Each caster of a trailing mower swivels on an upright shaft in two bronze bushes of 25.6 mm bore. The lower bush's underside is the datum; the upper bush ends 104 mm above it. The fork's 6.35 mm crown is welded on with its top 12.7 mm below the datum. Loose spacers fill the shaft up to 218 mm, where a 3 mm wire clip holds everything; moving them below the bushes lowers the fork by up to 114 mm. The wheel, of 120 mm radius, has its axle 60 mm behind the axis and, at the highest fork setting, 162 mm below the datum, with up to 1.3 kN upward and 0.65 kN sideways at the ground. The height adjustment leans the shaft from upright, top forward, by up to 25° with the mower level. Mud and water reach it. 300 a year.

The worst case is the lowest fork with the shaft leaning 25° and the wheel swivelled square across, as in a turn on the spot, for then the side force and the lean bend the shaft the same way. The tyre meets the ground 276 + 120 = 396 mm below the bush along the shaft. Across the shaft act 1.3 sin 25° + 0.65 cos 25° = 1.14 kN, which give 451 N·m. Along it act 1.3 cos 25° - 0.65 sin 25° = 0.90 kN, 60 mm beside the axis, which add 54 N·m at right angles, 454 together. On 25.4 mm bar that is 282 MPa, 1.3 times below the yield of S355 but 1.2 times above that of S235. As the load comes again at every turn and bump, I choose S355 instead of mild steel.

Even S355 doesn't bear the full load endlessly: left and right turns bend the shaft to and fro, and its limit for that is at best half its tensile strength of 470 MPa, 235 MPa. Strain gauges on a first mower must show how often the full load comes. If it is common, the shaft must grow to 30 mm, with its bushes and their sleeve, which brings the stress down to 171 MPa.

Bright bar of 25.4 mm runs in the bushes with 0.2 mm of play as drawn, so its length needs no turning. The stem is 259 mm long: 6 mm stands out below the crown for the weld, and 13 mm above the clip's hole keeps the hole away from the end.

That hole is 3.5 mm, at 221 mm above the datum, where there is no bending. The upper end has a 2 mm chamfer, to find the bushes and spacers. Zinc plating follows the welding.

The part in CadQuery (millimetres):

```python
"""Stem. Its z = 0 lies 46 above the datum, the lower bush's underside."""

import cadquery as cq

LINK = 6.35
SLEEVE_Z = (-44, 56)
STEM_D = 25.4
STEM_TOP = 188
BUSH_FLANGE, SPACER_H, LONG_SPACER_H, UPPER_SPACERS = 2, 12.7, 50.8, 5
CROWN_Z = SLEEVE_Z[0] - BUSH_FLANGE - SPACER_H
STACK_FOOT = SLEEVE_Z[1] + BUSH_FLANGE + 0.2  # with end play
STACK_TOP = STACK_FOOT + UPPER_SPACERS * SPACER_H + LONG_SPACER_H
CLIP_WIRE, CLIP_HOLE, CLIP_PLAY = 3, 3.5, 1.2

STEM_FOOT = CROWN_Z - LINK - 6
STEM = [
    (0, STEM_FOOT),
    (STEM_D / 2 - 1, STEM_FOOT),
    (STEM_D / 2, STEM_FOOT + 1),
    (STEM_D / 2, STEM_TOP - 2),
    (STEM_D / 2 - 2, STEM_TOP),
    (0, STEM_TOP),
]
STEM_CLIP_Z = STACK_TOP + CLIP_WIRE / 2 + CLIP_PLAY / 2


def make_stem():
    stem = cq.Workplane("XZ").polyline(STEM).close().revolve(360, (0, 0, 0), (0, 1, 0))
    clip_hole = (
        cq.Workplane("YZ")
        .center(0, STEM_CLIP_Z)
        .circle(CLIP_HOLE / 2)
        .extrude(STEM_D, both=True)
    )
    return stem.cut(clip_hole)


result = make_stem()
```
